Please design the top and bottom plate, one piece for both, of the innermost box in a two-stage telescopic boom that carries a work basket.

The box is 3,690 mm long, 120 mm wide and 160 mm high between the faces that slide. Two 10 mm webs stand between the plates, flush with their edges. Measured from the tail, the basket's pivot is at 3,610 mm. With everything run out, the box bends most at about 885 mm: 56 kN·m by estimate.

At the tail, a bronze shoe is screwed on from outside with two M10 screws at 55 mm, 30 mm either side of the middle. A cylinder lies inside, and its 16 mm hose must enter from above near 2,974 mm. When closed, the next box covers this one up to 2,740 mm. Twelve a year; tunnel damp and grit.

Height and width are given, so strength has to come from thickness. With 15 mm plates the box has a modulus of 283 cm³ and sees 56,000 / 283 = 198 MPa. With 20 mm it has 332 cm³ and sees 170 MPa, about half the yield of S355. I take 20 mm.

The plate is a plain strip, 3,690 × 120 mm, laser-cut and welded to the webs.

The two holes at the tail are tapped M10 in the assembly jig. The shoe's screws hold in the plate itself, so no nuts stand in the cylinder's way inside.

The hose passes through a 26 mm hole at 2,974 mm. There it stays outside the next box even with the boom closed, and it is far from the section at 885 mm that bends most. The bottom plate has the same hole, unused, so that one piece serves both places.

CAD program (CadQuery, mm):

```python
"""Centre inner flange."""

import cadquery as cq

INNER_W = 120  # box welded from two webs between two flanges
INNER_FLANGE = 20
PAD_FROM_END = 55
PAD_BOLT = 10
SHOE_BOLT_INSET = 30
INNER_LENGTH = 3690
BEYOND_PIVOT = 80
HEAD_PORT_X = -636


def shoe_bolts(width, x=0):
    return [(x, side * (width / 2 - SHOE_BOLT_INSET)) for side in (-1, 1)]


BASKET_PIVOT = INNER_LENGTH - BEYOND_PIVOT
HEAD_PORT = 26

result = (
    cq.Workplane("XY")
    .box(INNER_LENGTH, INNER_W, INNER_FLANGE, centered=(False, True, True))
    .faces(">Z")
    .workplane(origin=(0, 0, 0))
    .pushPoints(shoe_bolts(INNER_W, PAD_FROM_END))
    .hole(PAD_BOLT)
    .faces(">Z")
    .workplane(origin=(0, 0, 0))
    .pushPoints([(BASKET_PIVOT + HEAD_PORT_X, 0)])
    .hole(HEAD_PORT)
)
```
